An operator starts and stops a welding machine from five switches on its right front leg. This part holds them in a vertical row.

- Top to bottom: an emergency stop with a 40 mm head, a key switch and three push buttons, alike, for reset, start and pause. All fit 22.3 mm holes to IEC 60947-5-1, in panels up to 5 mm thick, and need 45 mm between centres.
- The lower four have a locating lug on top, 3 mm wide, reaching up to 12.7 mm from the switch's centre. The stop has none.
- The leg has a window 34 × 222 mm, centred on the middle switch. M3 threads surround it at ±22.5 mm across and ±108 mm up.
- Flat space from the middle switch: 47 mm left, 63 mm right, 137 mm up.
- The switches must come out forward with their wires on.
- It is touched with dirty gloves and the stop is slapped. 120 a year.

The switches have to leave the machine wired, so they sit on a separate plate that covers the window and is screwed on from the front.

It is 55 × 228 mm, which laps the window by 10.5 mm at each side and 3 mm at top and bottom. The four 3.4 mm holes lie over the leg's threads.

I choose 2 mm stainless 304. Gloves would soon wear paint off round the buttons, and bare stainless needs none. The thickness is inside the switches' clamping range, and the leg backs the plate along both long edges when the stop is slapped.

Laser cutting makes the outline, five 22.3 mm holes and the notches in one pass. The notches are 3.2 mm wide and reach 12.95 mm above each centre, so the lugs fit with little play and the switches cannot turn. The top hole stays round for the stop.

The ground behind a red emergency stop should be yellow (ISO 13850), and bare steel is grey. So a yellow polyester label, 53 mm wide and 50 mm high, is stuck on 1 mm below the plate's top edge before the switches go in. It has holes for the stop and the two upper screws, which hold it down. Yellow shows all round the 40 mm head, by 3 mm at the least. The label is printed on its underside, where gloves can't rub the colour off.

The three push buttons are alike, and without names an operator could press the wrong one. RESET, START and PAUSE are laser-marked on the steel, 4 mm high, each centred 19 mm above the middle of its button. The switches' bezels are up to 30 mm across, which leaves 15 mm between them for a name.

The model, in build123d:

```python
"""Button plate, drawn flat about the middle switch: y runs up the leg and z toward the operator. BUTTON_ZS are heights over the floor."""

from build123d import *

EX = Vector(1, 0, 0)
EZ = Vector(0, 0, 1)
CLEAR = {3: 3.4, 4: 4.5, 5: 5.5, 6: 6.6, 8: 9}
BUTTON_HOLE = 22.3
BUTTON_NOTCH = (3.2, 24.1)
BUTTON_ZS = [661 - 45 * k for k in range(5)]
BUTTON_PLATE, BUTTON_SCREWS = (55, 228, 2), (45, 216)


def grid(dx, dy, z=0, at=(0, 0)):
    """The corners of a rectangle about a point; a side of 0 gives a pair."""
    return [(at[0] + x, at[1] + y, z) for x in sorted({-dx / 2, dx / 2}) for y in sorted({-dy / 2, dy / 2})]


def block(x, y, z, r=0, mode=Mode.ADD):
    """A box between pairs of limits, its upright edges rounded by r. A single number is a width about 0."""
    (x0, x1), (y0, y1), (z0, z1) = (sorted(s) if isinstance(s, tuple) else (-s / 2, s / 2) for s in (x, y, z))
    with BuildSketch(Plane(((x0 + x1) / 2, (y0 + y1) / 2, z0), x_dir=EX), mode=Mode.PRIVATE) as outline:
        if r:
            RectangleRounded(x1 - x0, y1 - y0, r)
        else:
            Rectangle(x1 - x0, y1 - y0)
    extrude(outline.sketch, z1 - z0, mode=mode)


def boss(spots, d, length, way=EZ, mode=Mode.ADD):
    with Locations(*[Plane(p, z_dir=way).location for p in spots]):
        Cylinder(d / 2, length, align=(Align.CENTER, Align.CENTER, Align.MIN), mode=mode)


def drill(spots, d, depth, way=-EZ):
    boss(spots, d, depth, way, Mode.SUBTRACT)


# Not drawn: the yellow label behind the stop, and the names laser-marked above the three push buttons
w, h, t = BUTTON_PLATE
with BuildPart() as plate:
    block(w, h, (0, t), 3)
    drill([(0, z - BUTTON_ZS[2], t) for z in BUTTON_ZS], BUTTON_HOLE, t)
    drill(grid(*BUTTON_SCREWS, t), CLEAR[3], t)
    with Locations(*[(0, z - BUTTON_ZS[2] - BUTTON_HOLE / 2) for z in BUTTON_ZS[1:]]):
        with Locations((0, BUTTON_NOTCH[1])):
            Box(BUTTON_NOTCH[0], BUTTON_HOLE / 2, t, align=(Align.CENTER, Align.MAX, Align.MIN), mode=Mode.SUBTRACT)

result = plate.part
```
